Two lead screws move a tape track's front rail sideways, and at each a block joins the screw's nut to the rail. Sizes are from the screw's axis and from the rail's wall, along which the tape runs, in millimetres.
- Bought bronze nut for Tr8 × 4: body 10.2 across and 11.5 long, flange 22 × 3.5 with 3.4 holes on a circle of 16. The flange faces the tape.
- Nothing, screw heads of 1.7 included, may stand out in front of the wall.
- The rail is 20 wide. A notch 28.2 wide in its underside has its seat 11.5 above the axis. M4 screws come down through it, 10 to either side of the axis and 10 behind the wall.
- A deck lies 13 below the axis.
- Forearms on the rail can push 50 N along one screw.
- The machine shop makes 240 a year.

The block must fit a notch in the rail and still keep the nut's flange out of the tape's way. It starts 5.5 behind the wall: the flange takes 3.5 and its screw heads 1.7, so both stay hidden. From there it runs back to the rail's outer face, 14.5 long.

The bronze nut takes the wear, so the block itself can be 6061-T6, milled from bar and anodised. It is 28 wide, which fills the notch with 0.1 on either side, and 23 high, which backs the whole flange and passes 1.5 over the deck. The lower corners are rounded.

The bore is 10.5 for a body of 10.2. With the play in the flange's holes, the nut can settle on its screw before it is tightened. Two of the four flange holes are used, above and below the bore, because the rail's M4 threads stand to its left and right. A push of 50 N is small for either pair.

The model, in FreeCAD:

```python
"""Nut block. Origin on the screw's axis, at the rail's wall; y is upward and z runs away from the tape.
So UP here points away from the tape, and FRONT down to the deck."""

import FreeCAD as App
import Part
from FreeCAD import Vector

FRONT = Vector(0, -1, 0)
UP = Vector(0, 0, 1)
RAIL = 20
RAIL_Z = 126
SCREW_Z = 123
BLOCK_W, BLOCK_HOLES, NOTCH_H = 28, 20, 8.5
NUT_HOLES = 16
NUT_SINK = 5.5


def about(size, middle=0):
    return middle - size / 2, middle + size / 2


def drill(shape, d, points, way, depth):
    """Plain holes; a tapped hole is drawn at its thread's diameter."""
    return shape.cut([Part.makeCylinder(d / 2, depth, Vector(*p), way) for p in points])


top = RAIL_Z + NOTCH_H - SCREW_Z
piece = Part.makeBox(BLOCK_W, 2 * top, RAIL - NUT_SINK, Vector(-BLOCK_W / 2, -top, NUT_SINK))
corners = [e for e in piece.Edges if abs(e.CenterOfMass.x) > 1 and e.CenterOfMass.y < -1]
piece = piece.makeFillet(top, corners)
piece = drill(piece, 10.5, [(0, 0, 0)], UP, RAIL)
piece = drill(piece, 3, [(0, y, NUT_SINK) for y in about(NUT_HOLES)], UP, 9)
piece = drill(piece, 4, [(x, top, RAIL / 2) for x in about(BLOCK_HOLES)], FRONT, 11)

result = piece
Part.show(result)
```
